A robot vacuum drives nose first up to a charging dock that stands against a wall. This part is the dock's upright front shell. The datum is on the floor, at the middle of its front face: x toward the wall, y sideways, z up.

- A back cover, 230 mm wide and 139 mm high, meets it at x 37. Its screws arrive from behind at y ±92, z 34 and 64, and its screw wells end at x 14.
- An infrared window, a separate part, fills a band from z 73 to 131 across the front and 22 mm back along both sides.
- A floor plate is screwed on from inside the shell, at y ±28, z 6.5. Two contact leads pass at y ±52, z 6.
- A 3 mm lamp shows through the top at x 22.
- The robot may push with 40 N.
- It stands in view in hotel corridors.
- 4,000 a year.

The shell is a shallow box, open toward the wall, so its joint with the back cover shows only on the sides and top, near the wall. Walls are 2.5 mm. The front corners have a 14 mm radius and the top edges 1.5 mm.

The window band cuts away the whole front and part of both sides. The side walls behind x 22 stay whole. These 15 mm strips tie the 8 mm rim above the window to the box below.

Four screw bosses run from the front wall to x 14, where the back cover's wells end, so the back screws pull on the front wall directly. Two screw holes and two 4 mm lead holes sit low in that wall, and a 3.1 mm hole in the top takes the lamp.

On a plain wall the bosses would leave four sink marks on the front, below the window: their walls are 2.2 mm thick at the foot, and a 2.5 mm wall in view bears about 1.5 mm. So the pilot holes run 0.8 mm into the front wall, and a groove 1.5 mm wide and 0.8 mm deep rings each boss's foot. The largest circle that fits into the section there is then 2.4 mm across instead of 3.0, no thicker than the wall around it.

ABS moulds to a good visible surface and is tough enough for bumps indoors. The sides lean 1 degree and the top 0.6, so the shell draws toward its front. Only the lamp's hole needs a slide.

The model, in build123d:

```python
"""Dock tower."""

import math
from build123d import *

DRAFT = 1
SKIN_DRAFT = 0.6
RIB_DRAFT = 0.6
WALL = 2.5
PILOT, CLEAR, BOSS = 2.3, 3.3, 6.5  # for 2.9 thread-forming screws
PAD_AT = (150, 52)
DOCK_HALF = 115
DOCK_HEIGHT = 139
DOCK_SPLIT = 37
DOCK_CORNER = 14
DOCK_EDGE = 1.5
DOCK_WINDOW_Z = (73, 131)
DOCK_WINDOW_END = 22
LAMP_HOLE = 3.1
DOCK_SCREW_AT = ((92, 34), (92, 64))
DOCK_BOSS_END = 14
SINK_RELIEF = (9.8, 0.8)  # diameter and depth of the recess that each boss stands in, against sink marks on the front
PLATE_SCREW_AT = (28, 6.5)


def tan(angle):
    return math.tan(math.radians(angle))


def across(*points):
    """Each point (y, z), and its twin on the other side."""
    return [(side * y, z) for y, z in points for side in (1, -1)]


def outline(*corners):
    """A closed sketch through corners (u, v), or (u, v, radius) where it is rounded."""
    points, runs = [Vector(c[0], c[1]) for c in corners], []
    for k, (corner, here) in enumerate(zip(corners, points)):
        if len(corner) < 3 or not corner[2]:
            runs.append([here])
            continue
        back, on = (points[k - 1] - here).normalized(), (points[(k + 1) % len(points)] - here).normalized()
        half = math.radians(back.get_angle(on)) / 2
        leg, crown = corner[2] / math.tan(half), corner[2] / math.sin(half) - corner[2]
        runs.append([here + back * leg, here + (back + on).normalized() * crown, here + on * leg])
    edges = []
    for run, following in zip(runs, runs[1:] + runs[:1]):
        if len(run) == 3:
            edges.append(Edge.make_three_point_arc(*run))
        if (run[-1] - following[0]).length > 1e-6:
            edges.append(Edge.make_line(run[-1], following[0]))
    return Face(Wire(edges))


def rect(u0, u1, v0, v1, radius=0, grow=0):
    u0, u1, v0, v1 = min(u0, u1) - grow, max(u0, u1) + grow, min(v0, v1) - grow, max(v0, v1) + grow
    radius = radius and max(radius + grow, 0.5)
    return outline((u0, v0, radius), (u1, v0, radius), (u1, v1, radius), (u0, v1, radius))


def disc(centre, diameter):
    return Face(Wire.make_circle(diameter / 2, Plane((centre[0], centre[1], 0))))


def prism(sketch, start, end, draft=DRAFT, axis="z"):
    """The sketch, true at the level start, drawn out to end and narrowing by the draft. Along y it lies in x and z, along x in y and z."""
    plane, sign = {"z": (Plane.XY, 1), "y": (Plane.XZ, -1), "x": (Plane.YZ, 1)}[axis]
    base, way = plane.offset(sign * start), plane.z_dir * sign * (end - start)
    solid = Solid.extrude(sketch.moved(base.location), way)
    if draft:
        sides = [face for face in solid.faces() if abs(face.normal_at().dot(plane.z_dir)) < 0.5]
        solid = solid.draft(sides, Plane(base.origin, z_dir=way), draft)
    return solid


def single(shapes):
    solids = [s for shape in (shapes if isinstance(shapes, list) else [shapes]) for s in shape.solids()]
    return solids[0] if len(solids) == 1 else Compound(solids)


def common(shape, *others):
    for other in others:
        shape = single(shape.intersect(other))
    return shape


def many(sketches):
    return sketches if isinstance(sketches, list) else [sketches]


def cut(*solids):
    add(list(solids), mode=Mode.SUBTRACT)


def pad(sketches, root, tip, draft=DRAFT, axis="z"):
    add([prism(sketch, root, tip, draft, axis) for sketch in many(sketches)])


def pocket(sketches, mouth, floor, draft=DRAFT, axis="z"):
    cut(*[prism(sketch, mouth, floor, draft, axis) for sketch in many(sketches)])


def holes(centres, diameter, start, end, axis="z"):
    pocket([disc(centre, diameter) for centre in centres], start, end, 0, axis)


def bosses(centres, root, tip, diameter=BOSS, pilot=PILOT, axis="z", depth=0):
    """Screw bosses on a wall whose face lies at root, cored down to it, or depth further."""
    way = math.copysign(1, tip - root)
    pad([disc(centre, diameter) for centre in centres], tip, root - way * 0.5, -RIB_DRAFT, axis)
    holes(centres, pilot, tip, root - way * depth, axis)


def tower_form(inset=0):
    half, end = DOCK_HALF - inset, DOCK_SPLIT + bool(inset)
    front = half - DOCK_SPLIT * tan(DRAFT)
    plan = outline((end, -half), (end, half), (inset, front, DOCK_CORNER - inset), (inset, -front, DOCK_CORNER - inset))
    form = common(prism(plan, -5, DOCK_HEIGHT + 5, 0), prism(rect(-150, 150, inset, DOCK_HEIGHT - inset), end, -1, SKIN_DRAFT, "x"))
    return form if inset else form.fillet(DOCK_EDGE, form.faces().sort_by(Axis.Z)[-1].edges().sort_by(Axis.X)[:-1])


def window_band(inset=0):
    low, top, end = DOCK_WINDOW_Z[0] + inset, DOCK_WINDOW_Z[1] - inset, DOCK_WINDOW_END - inset / 4
    return prism(outline((-2, low - 0.3), (end, low, 5), (end, top, 5), (-2, top + 0.3)), -120, 120, 0, "y")


with BuildPart() as tower:
    add(tower_form())
    cut(tower_form(WALL))
    cut(window_band())
    # the bosses and their pilot holes start from the recess's floor, which leaves a groove round each foot
    pocket([disc(at, SINK_RELIEF[0]) for at in across(*DOCK_SCREW_AT)], WALL, WALL - SINK_RELIEF[1], axis="x")
    bosses(across(*DOCK_SCREW_AT), WALL - SINK_RELIEF[1], DOCK_BOSS_END, axis="x")
    holes(across(PLATE_SCREW_AT), CLEAR, 0, WALL, "x")
    holes(across((PAD_AT[1], PLATE_SCREW_AT[1] - 0.5)), 4, 0, WALL, "x")  # for the contacts' leads
    holes([(DOCK_WINDOW_END, 0)], LAMP_HOLE, DOCK_HEIGHT - 4, DOCK_HEIGHT)

result = tower.part
```
